In the tilt joint of a vacuum sputter gun, a fixed arm on each side holds the pivot for a moving arm, takes the pull of its silver-plated stainless M4 clamping screw, 2,500 N, and stops the tilt at 25° each way. With the pivot axis as datum, the fixed block lies at 26 to 38 mm and has a notch 20.1 mm wide and 7 mm deep, with two M3 threads 12 mm apart at 32 mm; the moving arm's round end, 20 mm wide, fills the outer 3 mm of the 7 mm depth, carries angle ticks to its rim, and has in its inner face two arc tracks at 6.5 mm radius, 4.2 mm wide and 1.8 mm deep, centred square to the arm with end centres 24.1° to each side. A hand's 100 N on the head, 107 mm from the pivot, puts up to 5.35 N m on each arm's stop; 400 arms are needed a year.

This arm has to be nut, bearing face and tilt stop at once. It is milled from 304, which needs no coating in vacuum, as the screw's silver keeps the thread from seizing.

The outer 3 mm is cut away round the pivot, and the 4 mm lap that remains carries the M4 thread. With half the thread's cylinder in shear, the screw's pull gives 2,500 / (π × 4 × 4 / 2) = 99 MPa.

Two pegs, 4 mm across, stand on the lap at 6.5 mm radius. They have 0.1 mm of play each side in the tracks, which adds 0.9° to the tracks' 24.1° and stops the tilt at 25°. They are 1.5 mm high, so they never touch the track's floor. If one peg takes the whole stop load, 5.35 / 0.0065 = 823 N, it sees 823 / 12.6 = 65 MPa in shear. Milled in one with the arm, the pegs cannot work loose.

A single engraved line, 2.5 mm long, starts at the shoulder and reads against the moving arm's ticks. Counterbores sink the two M3 heads.

CAD program (build123d, mm):

```python
"""Rear arm."""

from math import sqrt
from build123d import *

M3_CLEAR = 3.4
M3_SINK = 6
M3_SINK_DEPTH = 3.2
BLOCK_T = 12
BLOCK_X = 26
ARM_W, ARM_T, ARM_SCREW_PITCH = 20, 7, 12
FRONT_LAP, LAP_GAP, HORN = 3, 0.3, 5
PIVOT_D = 4
TICK_L = 2.5
TICK_DEPTH = 0.15
PEG_D = 4
PEG_H = 1.5
PEG_R = 6.5
ARM_L = BLOCK_X + BLOCK_T
REAR_LAP = ARM_T - FRONT_LAP
UP = (Align.CENTER, Align.CENTER, Align.MIN)


def disc(d, z0, z1, mode=Mode.ADD):
    with Locations((0, 0, min(z0, z1))):
        Cylinder(d / 2, abs(z1 - z0), align=UP, mode=mode)


def bore(d, z0, z1):
    disc(d, z0, z1, Mode.SUBTRACT)


def make_arm(lap_from, lap_to):
    """An arm from its pivot along +x, outer face at z = ARM_T, cut away between two heights for the other arm."""
    with BuildPart() as p:
        with BuildSketch():
            Circle(ARM_W / 2)
            Rectangle(ARM_L, ARM_W, align=(Align.MIN, Align.CENTER))
        extrude(amount=ARM_T)
        with BuildSketch(Plane.XY.offset(lap_from)):
            Circle(ARM_W / 2 + LAP_GAP)
            Rectangle(2 * HORN, 2 * ARM_W)
        extrude(amount=lap_to - lap_from, mode=Mode.SUBTRACT)
        with Locations((ARM_L - BLOCK_T / 2, 0, ARM_T)), GridLocations(0, ARM_SCREW_PITCH, 1, 2):
            CounterBoreHole(M3_CLEAR / 2, M3_SINK / 2, M3_SINK_DEPTH)
    return p.part


def make_tick(start, end):
    """A 90 degree engraved line along x in an arm's outer face."""
    with BuildPart() as p, Locations(((start + end) / 2, 0, ARM_T)):
        Box(end - start, TICK_DEPTH * sqrt(2), TICK_DEPTH * sqrt(2), rotation=(45, 0, 0))
    return p.part


with BuildPart() as p:
    add(make_arm(REAR_LAP, ARM_T))
    bore(PIVOT_D, 0, ARM_T)
    with PolarLocations(PEG_R, 2, 90):  # stop pegs
        disc(PEG_D, REAR_LAP, REAR_LAP + PEG_H)
    add(make_tick(ARM_W / 2, ARM_W / 2 + LAP_GAP + TICK_L), mode=Mode.SUBTRACT)

result = p.part
```
